A film reel turns on a fixed upright spindle. Its hub has a ball bearing in each end, and the two inner rings need keeping apart.

- Spindle: 20 mm diameter.
- Bearings: type 6004, inner rings 20 mm bore and 27 mm over the shoulder.
- The hub's inner shoulders, against which the outer rings are pressed, are 136 mm apart. Between them the hub's bore is 34 mm.
- The reel carries up to 20 kg, but the roll's weight rests on a drag disc below, not on the bearings. They only guide.
- The part stands still while the hub turns round it.
- Make 300 a year.

Length is the one size that matters here. It has to equal the 136 mm between the hub's shoulders: shorter, and the inner rings could be pushed together and load the balls sideways; longer, and they would be forced apart. So the tube is faced to length on a lathe, not just sawn.

The section follows from the bearing. An outside diameter of 25 mm stays inside the 27 mm shoulder of the inner ring, so the spacer can't touch the seals or anything that turns, and it clears the hub's bore by 4.5 mm all round. A bore of 21 mm drops freely over the spindle. The 2 mm wall has little to carry.

Precision tube of S235 is near these sizes already. Edges are broken by 0.3 mm so the ends sit flat, and zinc plating keeps rust away from the bearings.

The part in CadQuery (millimetres):

```python
"""Reel spacer."""

import cadquery as cq

REEL_L = 160


def ring(outer, bore, z0, z1, edge=0.3):
    """A ring with broken edges."""
    return (
        cq.Workplane("XY", origin=(0, 0, z0))
        .circle(outer / 2)
        .circle(bore / 2)
        .extrude(z1 - z0)
        .faces("<Z or >Z")
        .edges()
        .chamfer(edge)
    )


def make_reel_spacer():
    return ring(25, 21, 0, REEL_L - 24)


result = make_reel_spacer()
```
